- One of four posts that carry a shaker's platform above its housing. All move together round a circle of 5 mm radius, at up to 500 rpm.
- Below: a 3 mm steel plate with a 5.5 mm hole. Take its top face as z=0.
- Above: the platform's sheet, underside at z=38.5 mm, with a 4.5 mm hole. It is taken off from above for service, and the lower joint must not come loose then.
- Between them the post passes through a fixed rubber collar of 26 mm bore, centred on the circle. The post must not touch it.
- A rubber disc, 2 mm thick with a 9.7 mm bore, travels with the post to shelter the collar. Its underside belongs at z=24 mm.
- Sideways load per post: 101 / 4 = 25 N.
- Spills, detergent and ethanol can reach it.
- 6,000 a year.

The collar's bore sets the thickness: 13 mm radius less 5 mm of travel leaves 8 mm. A 12 mm post keeps 2 mm clear at the closest point.

Turned 6061 bar is light, resists the spills and is strong enough. Taken as a cantilever, the post sees 25 x 38.5 / 165 = 6 MPa at its drilled foot. It is 38.5 mm long, with square ends that set the platform's height.

The two ends have different threads: M5 below and M4 above. When the M4 platform screw is undone, the larger screw below holds the post still.

A groove 2 mm wide and 1 mm deep, starting at z=24, holds the rubber disc. Its 10 mm floor stretches the 9.7 mm bore slightly, so the disc stays put without glue. Both holes are drilled 12 mm deep. The upper one ends just above the groove, so the post is solid where it is thinnest.

CAD program (CadQuery, mm):

```python
"""Standoff."""

from math import radians, tan
import cadquery as cq

TOP = 91
PIN_BEARING = (8, 22, 7)
WELL_TOP = 44
SEAT_H = 16
COLLAR_H = 7
SHOULDER_H = 4
TAP_DEPTH = 9.5
DRILL_DEPTH = 12
COLLAR_Z = WELL_TOP + SEAT_H
PIN_Z = COLLAR_Z + COLLAR_H + SHOULDER_H
PLATE_Z, PLATE_T = PIN_Z + PIN_BEARING[2], 3  # the steel plate below the post: height of its underside, and thickness
TABLE_T = 2
TABLE_Z = 121.5
STANDOFF_D, STANDOFF_H = 12, TABLE_Z - TABLE_T - PLATE_Z - PLATE_T
GROMMET_H = 12  # a collar against spills round each passage, higher than the edge of the platform's skirt
COVER_GROOVE, COVER_GAP = 10, 2  # a groove in each stand-off holds a cover clear of that collar
COVER, COVER_Z = (COVER_GROOVE - 0.3, 46, 2), TOP + GROMMET_H + COVER_GAP
GROOVE_Z = COVER_Z - PLATE_Z - PLATE_T


def tapped(size=4, pitch=0.7, thread=TAP_DEPTH, depth=DRILL_DEPTH):
    """A blind tapped hole that goes down from the origin."""
    core = (size - pitch) / 2
    return (
        cq.Workplane("XZ")
        .polyline([(0, 0), (0, -depth), (core, core * tan(radians(20)) - depth), (core, -thread), (size / 2, -thread), (size / 2, 0)])
        .close()
        .revolve(360, (0, 0), (0, 1))
    )


def make_ring(inside, outside, height):
    return cq.Workplane("XY").circle(outside / 2).circle(inside / 2).extrude(height)


standoff = (
    cq.Workplane("XY")
    .circle(STANDOFF_D / 2)
    .extrude(STANDOFF_H)
    .cut(make_ring(COVER_GROOVE, *COVER[1:]).translate((0, 0, GROOVE_Z)))
    .cut(tapped().translate((0, 0, STANDOFF_H)))
    .cut(tapped(5, 0.8).rotate((0, 0, 0), (1, 0, 0), 180))  # the larger screw stays tight when the platform's is undone
)

result = standoff
```
